Please design the wheel that joins the magnet ring of a 155 mm outrunner motor to its shaft and propeller. The motor lifts a spraying drone and gives 20 N m, or 32 N m for seconds, at up to 3,000 rpm.

Datum is the plane in which the steel ring's upper end and the shaft's flange both lie. The ring is 164 mm outside and 160 mm inside; its magnets start 8 mm below the plane. The flange is 56 mm across, with a 15.96 mm pilot standing 6 mm high. Leave at least 2.5 mm of that pilot for the propeller yoke, whose 78 mm foot sits on top. Four M5 screws at (±19, ±11) go through yoke and wheel into the flange.

The windings end 6 mm below the plane and need air drawn up through them. The fan that does it is held by four M3 screws on a radius of 88 mm, at 45°. Yearly need: 80,000.

The propeller's lift goes through the M5 screws straight into the shaft. What is left for this part is the motor's torque, and holding the ring true.

It is die-cast in A380 as a disc of 188 × 3 mm. Six windows with their corners on radii of 46 and 73 mm let the air through; their straight inner edges reach in to 43.5 mm. The spokes between them are at least 17 mm wide. At 32 N m each takes 32 / 0.046 / 6 = 116 N, about 2 MPa in shear and 10 in bending. A rib 3.5 mm deep under each spoke stiffens it and still clears the windings by 2.5 mm.

A spigot 5 mm deep centres the ring. It is cast oversize and milled to 159.95 mm, true to the reamed 16 mm pilot bore, because a casting alone wouldn't run true enough. The ring is bonded on it: 400 N on about 2,260 mm² is 0.2 MPa.

The fan's screws get bosses 4 mm deep, which makes 7 mm of thread.

The part in build123d (millimetres):

```python
"""Bell top. Spoked wheel between shaft and rotor ring. The datum plane lies at z = 97, with the propeller above it."""

from math import atan2, cos, degrees, radians, sin, sqrt
from build123d import *

DRAFT = 1
LEAD_IN = 0.5
PITCH = {3: 0.5, 4: 0.7, 5: 0.8, 6: 1, 8: 1.25, 10: 1.5}
CLEAR = {3: 3.4, 4: 4.5, 5: 5.5, 6: 6.6, 8: 9, 10: 11}
DOWN = (0, 0, -1)


def polar(r, angle, x=0, y=0):
    return x + r * cos(radians(angle)), y + r * sin(radians(angle))


def around(r, count, start=0):
    return [polar(r, start + 360 * k / count) for k in range(count)]


def corners(x, y, cx=0, cy=0):
    return [(cx + i * x, cy + j * y) for i in (1, -1) for j in (1, -1)]


def disc(d, x=0, y=0):
    return Face(Wire.make_circle(d / 2, Plane((x, y, 0))))


def discs(d, points):
    return [disc(d, *p) for p in points]


def gated(d, land):
    """A disc with a small flat at +x, where the die's gate is trimmed off."""
    return (disc(d) & rect(-d, sqrt(d * d - land * land) / 2, -d, d)).face()


def poly(points, r=0):
    face = Face(Wire.make_polygon([Vector(*p) for p in points]))
    return face.fillet_2d(r, face.vertices()) if r else face


def rect(x0, x1, y0, y1, r=0):
    return poly([(x0, y0), (x1, y0), (x1, y1), (x0, y1)], r)


def bar(a, b, width, r=0):
    """A strip from a to b."""
    angle = degrees(atan2(b[1] - a[1], b[0] - a[0]))
    return poly([polar(width / 2, angle + turn, *p) for p, turn in ((a, -90), (b, -90), (b, 90), (a, 90))], r)


def prism(face, z0, z1, draft=DRAFT, on=Plane.XY):
    """The sketch from z0 to z1, narrowing toward z1."""
    run = on.z_dir * (z1 - z0)
    solid = Solid.extrude(on * face.moved(Pos(0, 0, z0)), run)
    walls = [f for f in solid.faces() if abs(f.normal_at().dot(on.z_dir)) < 0.5]
    return solid.draft(walls, Plane(on.origin + on.z_dir * z0, z_dir=run), draft) if draft else solid


def pad(faces, z0, z1, draft=DRAFT, on=Plane.XY, mode=Mode.ADD):
    add([prism(f, z0, z1, draft, on) for f in (faces if isinstance(faces, list) else [faces])], mode=mode)


def pocket(faces, z0, z1, draft=DRAFT, on=Plane.XY):
    pad(faces, z0, z1, draft, on, Mode.SUBTRACT)


def spun(profile, on=Plane.XY):
    """A profile of (radius, height) turned about the plane's normal."""
    return Solid.revolve(poly([(r, 0, z) for r, z in profile]), 360, Axis.Z).moved(on.location)


def turn(profile, on=Plane.XY, mode=Mode.ADD):
    add(spun(profile, on), mode=mode)


def hole(at, along, d, depth, **more):
    return {"at": tuple(at), "along": tuple(along), "d": d, "depth": depth, **more}


def reamed(at, along, d, depth):
    return hole(at, along, d - 0.2, depth, ream=d)


def tapped(at, along, m, depth):
    return hole(at, along, round(m - PITCH[m], 1), depth + 3 * PITCH[m], tap=m, tap_depth=depth)


def drill(holes):
    tools = []
    for h in holes:
        r, depth = h.get("ream", h["d"]) / 2, h["depth"]
        mouth = [(h["tap"] / 2, 0), (h["tap"] / 2, h["tap_depth"]), (r, h["tap_depth"])] if "tap" in h else [(r, 0)]
        tools.append(spun([(0, 0), *mouth, (r, depth), (0, depth + 0.6 * r)], Plane(h["at"], z_dir=h["along"])))
    add(tools, mode=Mode.SUBTRACT)


CUT_STOCK = 0.3
BELL_BORE = 160
BELL_Z = 97
BELL_WALL = 3
BELL_TOP, BELL_SPIGOT, BELL_SPIGOT_H = BELL_Z + BELL_WALL, BELL_BORE - 0.05, 5
FAN_SCREWS = around(88, 4, 45)
YOKE_SCREWS = corners(19, 11)
PILOT_D = 16


def sector(r0, r1, middle, half):
    return poly([polar(r0, middle - half + 3), polar(r1, middle - half), polar(r1, middle), polar(r1, middle + half), polar(r0, middle + half - 3)], 3)


BELL_HOLES = ([reamed((0, 0, BELL_TOP), DOWN, PILOT_D, 6)] + [hole((x, y, BELL_TOP), DOWN, CLEAR[5], 5) for x, y in YOKE_SCREWS]
              + [tapped((x, y, BELL_TOP), DOWN, 3, 8.5) for x, y in FAN_SCREWS])
machined = True

with BuildPart() as top:
    pad(gated(188, 20), BELL_Z, BELL_TOP)
    turn([(76.9, BELL_Z), (BELL_BORE / 2 + CUT_STOCK + 0.1, BELL_Z), (BELL_BORE / 2 + CUT_STOCK, BELL_Z - BELL_SPIGOT_H), (77.3, BELL_Z - BELL_SPIGOT_H)])
    pad(discs(7.5, FAN_SCREWS), BELL_Z, BELL_Z - 4, 3)
    pad([bar(polar(30, a), polar(78, a), 3.5) for a in range(0, 360, 60)], BELL_Z, BELL_Z - 3.5, 3)
    pocket([sector(46, 73, a, 22) for a in range(30, 360, 60)], BELL_Z, BELL_TOP, 3)
    if machined:
        drill(BELL_HOLES)
        r, low = BELL_SPIGOT / 2, BELL_Z - BELL_SPIGOT_H
        turn([(r, BELL_Z), (r + 2, BELL_Z), (r + 2, low), (r - LEAD_IN, low), (r, low + LEAD_IN)], mode=Mode.SUBTRACT)

result = top.part
```
